- Carries a pulley's torque to a push rod that moves a robot's forearm. Datum: shoulder axis and the arm's middle plane, distances to the left.
- Pulley: bears at 13.5 mm. Four M3 screws on a 12 mm radius, at 45° to the lever's line, reach 7.6 mm past that face. A slot takes a 3 mm dowel at 18 mm radius, 28° from the line.
- A steel bush, 13 mm outside and 4 mm long, sits half in each part.
- Flanged bearing 6 × 13 × 5 mm (flange 15 × 1.1 mm) from 5.5 to 10.5 mm, flange inward. A steel spacer sets its place.
- Upper arm: surface at 4.5 mm, at most 12.5 mm to each side of its line. It stays parallel to the rod, and the controller keeps the lever at 38 to 150° to it, so the lever's tip and the rod pass beside it.
- Rod pivot: M4 screw 40 mm from the axis, washer face at 2.5 mm.
- Peak torque 1.02 N·m, rod force 51 N at 150°, where the rod pulls 20 mm from the axis. Indoors; 200 per year.

Between the pulley at 13.5 mm and the arm at 4.5 mm there is room for 8 mm of PLA with 1 mm of running clearance. The lever tapers from a 25 mm hub, which holds the four screws, to a 12.5 mm tip. A 3 mm boss at the tip brings the washer face out to the rod.

It is printed on the face that meets the pulley, so the layers lie in the plane of the 51 N pull. Only the nut pocket needs support.

The 12.95 mm bore runs right through and holds both bearing and bush. The flange recess is 0.3 mm deeper than the flange. The bearing therefore stops on its spacer, and a tight bolt does not load the balls.

The dowel is pressed into a blind hole here and fixes the pulley's angle. The M4 nut is sunk 1.6 mm, enough to stop it turning.

The model, in CadQuery:

```python
"""Lever."""

from math import cos, pi, radians, sin
import cadquery as cq

LEVER = 40  # drive lever and forearm tail
LEAD_IN = 0.4
EDGE = 0.6
M4_CLEAR = 4.3
M3_PILOT = 2.5  # for thread-forming screws DIN 7500
M4_NUT_POCKET = 7.3  # across flats, for ISO 4032 M4
PRESS = 0.05  # a reamed hole is so much under or over its steel part
BEARING_D = 13
FLANGE_W = 1
SEAT_D, FLANGE_SEAT_D = BEARING_D - PRESS, 15.6
SHIM = 1
CHEEK_IN = 21
PULLEY_T, PULLEY_GAP = 7, 0.5
PULLEY_IN = CHEEK_IN - PULLEY_GAP - PULLEY_T
HUB_W, HUB_CORNER, HUB_SCREW_R = 25, 3, 12
DOWEL_D = 3
DOWEL_R = 18
DOWEL_ANGLE = 28
DOWEL_DEPTH = 4.8
DOWEL_SEAT_D = DOWEL_D - 0.02
ARM_LEFT = 4.5
SHOULDER_FLOAT = 0.4  # recess beyond FLANGE_W: leaves 0.3 under the bearing's 1.1 flange, so that it meets its spacer and the bolt doesn't load the balls
LEVER_IN = ARM_LEFT + SHIM
LEVER_T = PULLEY_IN - LEVER_IN
TIP_FLATS, DRIVE_ROD_Z, LEVER_NUT_DEPTH = 12.5, 2.5, 1.6


def polar(radius, angle, about=(0, 0)):
    return about[0] + radius * cos(radians(angle)), about[1] + radius * sin(radians(angle))


def mirrored(points):
    """An outline from its half above the x axis."""
    return [*points, *((x, -y) for x, y in reversed(points) if y)]


def corners(flats, about=(0, 0)):
    """An octagon's corners, anticlockwise from the top of its right side."""
    return [polar(flats / 2 / cos(pi / 8), 22.5 + 45 * k, about) for k in range(8)]


def level(z):
    return cq.Workplane("XY", origin=(0, 0, z))


HUB_SCREWS = [polar(HUB_SCREW_R, 45 + 90 * k) for k in range(4)]
DOWEL = polar(DOWEL_R, DOWEL_ANGLE)
HUB = mirrored([(HUB_W / 2, HUB_W / 2), (HUB_CORNER - HUB_W / 2, HUB_W / 2), (-HUB_W / 2, HUB_W / 2 - HUB_CORNER)])


def turned(points):
    """A solid of revolution about z from its half profile."""
    return cq.Workplane("XZ").polyline(points).close().revolve(360, (0, 0), (0, 1))


def bearing_seat(depth, sunk=0.0):
    """The tool for a flanged bearing's seat: down from a face at z = 0, with the flange's recess and a lead-in."""
    step = -sunk - FLANGE_W
    return turned([(0, 0), (FLANGE_SEAT_D / 2, 0), (FLANGE_SEAT_D / 2, step), (SEAT_D / 2 + LEAD_IN, step),
                   (SEAT_D / 2, step - LEAD_IN), (SEAT_D / 2, -depth), (0, -depth)])


def dowel_hole():
    """The tool for a dowel's blind hole: down from z = 0, with a lead-in and the drill's point."""
    r = DOWEL_SEAT_D / 2
    return turned([(0, 0), (r + LEAD_IN, 0), (r, -LEAD_IN), (r, -DOWEL_DEPTH), (0, -DOWEL_DEPTH - 0.6 * r)])


def seat_mouth():
    """The tool for the lead-in of a seat's far end, which takes the locating bush: down from z = 0."""
    return turned([(0, 0), (SEAT_D / 2 + LEAD_IN, 0), (SEAT_D / 2, -LEAD_IN), (0, -LEAD_IN)])


tip = corners(TIP_FLATS, (LEVER, 0))
lever = level(LEVER_IN).polyline([*HUB, tip[6], tip[7], tip[0], tip[1]]).close().extrude(LEVER_T)
# brings the drive rod in line with the forearm's tail
lever = lever.union(level(DRIVE_ROD_Z).pushPoints([(LEVER, 0)]).circle(TIP_FLATS / 2 - EDGE).extrude(LEVER_IN - DRIVE_ROD_Z))
lever = (
    lever
    .cut(bearing_seat(LEVER_T, SHOULDER_FLOAT).rotate((0, 0, 0), (1, 0, 0), 180).translate((0, 0, LEVER_IN)))
    .cut(seat_mouth().translate((0, 0, PULLEY_IN)))
    .cut(dowel_hole().translate((*DOWEL, PULLEY_IN)))
)
top = level(PULLEY_IN)
lever = lever.copyWorkplane(top).pushPoints(HUB_SCREWS).hole(M3_PILOT)
lever = lever.copyWorkplane(top).pushPoints([(LEVER, 0)]).hole(M4_CLEAR)
lever = (
    lever.copyWorkplane(top)
    .pushPoints([(LEVER, 0)])
    .polygon(6, M4_NUT_POCKET / cos(pi / 6))
    .cutBlind(-LEVER_NUT_DEPTH)
)

result = lever
```
